- Carries a stepper motor's magnetic rotor and drives at both ends.
- Datum: the mounting face, z = 0; positive rearward.
- Front end from z = -21: 8 mm h7, flat 15 long and 7.5 across.
- Rear end to z = 88: 1/4 inch h7.
- Ball bearings, 8 mm bore, at z = 2 to 9 and 65.5 to 72.5; inner rings 12.5 across. Their spacing must not depend on the rotor's thickness.
- Rotor: stamped steel cores with 11.1 mm holes, z = 12 to 62.5, pressed on from the rear, with two brittle ring magnets and, midway, a 0.5 mm aluminium washer between them, all three of 11.5 bore. Flux must not short through the shaft.
- Rotor runs true in a 0.05 mm gap and is ground on this part's own axis.
- Loads: 75 N sideways at z = -20, 15 N axial, 1.9 N m.
- 100,000 a year.

Flux must not leak along the shaft, so it is non-magnetic 303 stainless, turned from 13 mm bar. The bar's full size remains only as a flange at z = 10 to 12, which stops the first core.

Cores come on from the rear, so the rear shoulder is 11 mm and passes their 11.1 holes. The knurl's crests are ground to 11.18, which grips by 0.08 and clears the magnets' 11.5 bore. Both bearings stop on 11 mm shoulders 56.5 apart, whatever the cores measure.

Centres in both ends let seats, knurl and rotor be ground on one axis. Seats are 8.005, a light press. Both seats and the knurl end at their shoulders in a groove 1 mm wide and 0.15 deep, for the wheel to run out.

The front groove, 7.7 mm thick, is the weakest section when the front end drives. The side load bends it at 41 MPa, and with 1.9 N m the combined stress is about 55 MPa. The 6.34 mm rear end is stressed more when it drives: 1.9 N m twists it at 38 MPa in shear, equivalent to about 66 MPa in tension. Both are low for this steel.

The part in build123d (millimetres):

```python
"""Shaft. z = 0 lies in the mounting face."""

from math import radians, tan
from build123d import *

FRONT_LENGTH = 10
STACK = 55
REAR_LENGTH = 11
STACK_END = FRONT_LENGTH + STACK
BODY = STACK_END + REAR_LENGTH
FRONT_POCKET = 8
LEAD_IN = 0.3
ROTOR_HOLE_D = 11.1
CORE = 11.5  # a rotor's four cores together come up to one sheet short, and never long
MAGNET_H = 2
WASHER_H = 0.5  # between the two south cores
BEARING_BORE = 8
BEARING_W = 7
FRONT_BEARING_AT = FRONT_LENGTH - FRONT_POCKET
SHOULDER_L = 3  # from each bearing to the nearest core
ROTOR_AT = FRONT_BEARING_AT + BEARING_W + SHOULDER_L
PAIR = 2 * CORE + MAGNET_H
PAIRS_AT = (ROTOR_AT, ROTOR_AT + PAIR + WASHER_H)
ROTOR_END = PAIRS_AT[1] + PAIR
REAR_BEARING_AT = ROTOR_END + SHOULDER_L
WAVE_AT = REAR_BEARING_AT + BEARING_W
FRONT_SHAFT_D, FRONT_SHAFT = 7.99, 21  # 8 h7
REAR_SHAFT_D, REAR_SHAFT = 6.34, 12  # 1/4 inch h7
SEAT_D = 8.005  # 8 k5 for the 608 bearings
SHOULDER_D = 11  # both inner rings stop on the shaft, so no core adds to the bearings' span
STOP_D, STOP_L = 13, 2  # the first core is pressed against this flange
KNURL_GRIP = 0.08  # in the punched cores
KNURL_D = ROTOR_HOLE_D + KNURL_GRIP  # over the crests, which are ground after knurling
GROOVE_W, GROOVE_DEPTH = 1, 0.15  # run-out for the wheel at each shoulder
SEAT_RUN_OUT = 0.5
SHAFT_FLAT, SHAFT_FLAT_LENGTH = 7.5, 15
SHAFT_CHAMFER = 0.4
CENTRE_D, CENTRE_ANGLE = 2.2, 60

front, rear, c = -FRONT_SHAFT, BODY + REAR_SHAFT, SHAFT_CHAMFER
first, last = FRONT_BEARING_AT - SEAT_RUN_OUT, WAVE_AT + SEAT_RUN_OUT
front_shoulder, stop = ROTOR_AT - SHOULDER_L, ROTOR_AT - STOP_L
seat, shoulder, knurl = SEAT_D / 2, SHOULDER_D / 2, KNURL_D / 2
centre = CENTRE_D / 2 / tan(radians(CENTRE_ANGLE / 2))
with BuildPart() as shaft:
    with BuildSketch(Plane.XZ):
        Polygon((0, front + centre), (CENTRE_D / 2, front), (FRONT_SHAFT_D / 2 - c, front), (FRONT_SHAFT_D / 2, front + c), (FRONT_SHAFT_D / 2, first),
                (seat, first), (seat, front_shoulder), (shoulder, front_shoulder), (shoulder, stop), (STOP_D / 2, stop), (STOP_D / 2, ROTOR_AT),
                (knurl, ROTOR_AT), (knurl, ROTOR_END), (shoulder, ROTOR_END + LEAD_IN), (shoulder, REAR_BEARING_AT - LEAD_IN),
                (shoulder - LEAD_IN, REAR_BEARING_AT), (seat, REAR_BEARING_AT), (seat, last - LEAD_IN), (seat - LEAD_IN, last),
                (REAR_SHAFT_D / 2, last), (REAR_SHAFT_D / 2, rear - c), (REAR_SHAFT_D / 2 - c, rear), (CENTRE_D / 2, rear), (0, rear - centre), align=None)
        with Locations((seat, front_shoulder - GROOVE_W / 2), (knurl, ROTOR_AT + GROOVE_W / 2), (seat, REAR_BEARING_AT + GROOVE_W / 2)):
            Rectangle(2 * GROOVE_DEPTH, GROOVE_W, mode=Mode.SUBTRACT)
    revolve(axis=Axis.Z)
    with Locations((0, SHAFT_FLAT - BEARING_BORE / 2, front)):
        Box(BEARING_BORE, BEARING_BORE, SHAFT_FLAT_LENGTH, align=(Align.CENTER, Align.MIN, Align.MIN), mode=Mode.SUBTRACT)

result = shaft.part
```
